The moving table of a survey robot must carry a gimbal in front of it. x runs forward and y left from the gimbal's centre; heights are from its pivot axis.

- Behind: the carriage has four M4 threads on a 40 mm square centred at x -119, in two ears 60 mm long, whose tops lie 14 mm below the axis.
- Two pivot blocks, 10 x 42 mm, stand at x 64 and -64 on a face 8 mm below the axis. Each has two M5 screws, 28 mm apart in y.
- The ring is 108 mm square and 12 mm high. The 10 mm heads of its inner pivot screws stand out to y 59.5 and -59.5. It swings 7.3 degrees about x and must be stopped before 12.
- A 36 mm motor hangs down at y -80 and swings with the head, 9.1 degrees about y as well.
- Two cable clips need M5 threads at (-101, 40) and (-105, -42).
- The head weighs 20 N. Outdoors; five a year.

Carriage, blocks and clips all sit on parallel faces, so one flat 6 mm plate of 6061-T6 does the job. It is laser-cut, with the small and tapped holes drilled in a jig.

The swinging ring dips below the plate's top, so the plate is a frame round a 114 x 126 mm window. A lobe on the right leaves 10 mm round the motor at rest.

Two tabs, 19 mm wide, reach in under the ring to 46 mm from the centre. At 11 degrees the ring's underside, 9.5 mm to the side of its axis, is 8 mm below that axis and lands on them. The stop costs no extra part.

The frame's sides are 15 mm wide, and 13 mm at the end of the motor's lobe. The far block's 10 N, 121 mm out on two sides, gives 0.6 N m each, or 7 MPa, and a sag of about 0.2 mm. Behind the window the plate stays solid back to the carriage.

The part in CadQuery (millimetres):

```python
"""Yoke plate. Reaches forward from the Y carriage round the gimbal and the turn motor; the origin is under the gimbal's centre."""

import cadquery as cq

CLEAR = {3: 3.4, 4: 4.5, 5: 5.5, 6: 6.6}
PLATE_T = 6
STAFF_AHEAD = 119
CHANNEL_W = 60
CARRIAGE_W = 48
EAR_HOLES = 40
RING_AF = 108
STOP_TAB = (46, 19)  # its tip from the gimbal's centre, and its width: the ring lands on it at 11 degrees
PIVOT_SHORT = 16
PIVOT_BLOCK = (10, 42, 15)
PIVOT_HOLES = 28
YOKE_HALF = (72, 78)
YOKE_WINDOW = (57, 63)
TURN_CENTRES = 80
TURN_MOTOR = (36, 76)
HEAD_CLIPS_Y = (40, -42)
CLIP_WALL = 1.5
CLIP_REACH = 14
TABLE_CABLE = 8
ROUND_PLUG = (16, 0.75, 19, 36)
UPPER_PIVOT_X = RING_AF / 2 + PIVOT_SHORT - 1 - PIVOT_BLOCK[0] / 2


def clip_eye(d):
    """From a P-clip's screw to the middle of what it holds, along the plate."""
    return max(CLIP_REACH, d / 2 + CLIP_WALL + 7)


def outline(points, radius):
    return cq.Workplane("XY").polyline(points).close().extrude(PLATE_T).edges("|Z").fillet(radius)


HEAD_CLIP_SCREWS = [(clip_eye(d) - STAFF_AHEAD, y) for d, y in zip((ROUND_PLUG[2], TABLE_CABLE), HEAD_CLIPS_Y)]

(front, left), (wx, wy) = YOKE_HALF, YOKE_WINDOW
back, root, lobe, end = -STAFF_AHEAD - CARRIAGE_W / 2 - 3, CHANNEL_W / 2 + 4, TURN_MOTOR[0] / 2 + 10, -TURN_CENTRES - TURN_MOTOR[0] / 2 - 10

stop_tabs = (
    cq.Workplane("XY")
    .pushPoints([(-wx, 0), (wx, 0)])
    .rect(2 * (wx - STOP_TAB[0]), STOP_TAB[1])
    .extrude(PLATE_T)
    .edges("|Z")
    .fillet(2)
)
window = outline([(-wx, -wy), (-lobe, end), (lobe, end), (wx, -wy), (wx, wy), (-wx, wy)], radius=8).cut(stop_tabs)

yoke = outline([(back, -root), (-front, -left), (-lobe - 8, end - 13), (lobe + 8, end - 13), (front, -left), (front, left), (-front, left), (back, root)], radius=8).cut(window)
yoke = (
    yoke.faces(">Z")
    .workplane(origin=(0, 0, 0))
    .rarray(2 * UPPER_PIVOT_X, PIVOT_HOLES, 2, 2)
    .hole(5)
    .pushPoints(HEAD_CLIP_SCREWS)
    .hole(5)
    .center(-STAFF_AHEAD, 0)
    .rarray(EAR_HOLES, EAR_HOLES, 2, 2)
    .hole(CLEAR[4])
)

result = yoke
```
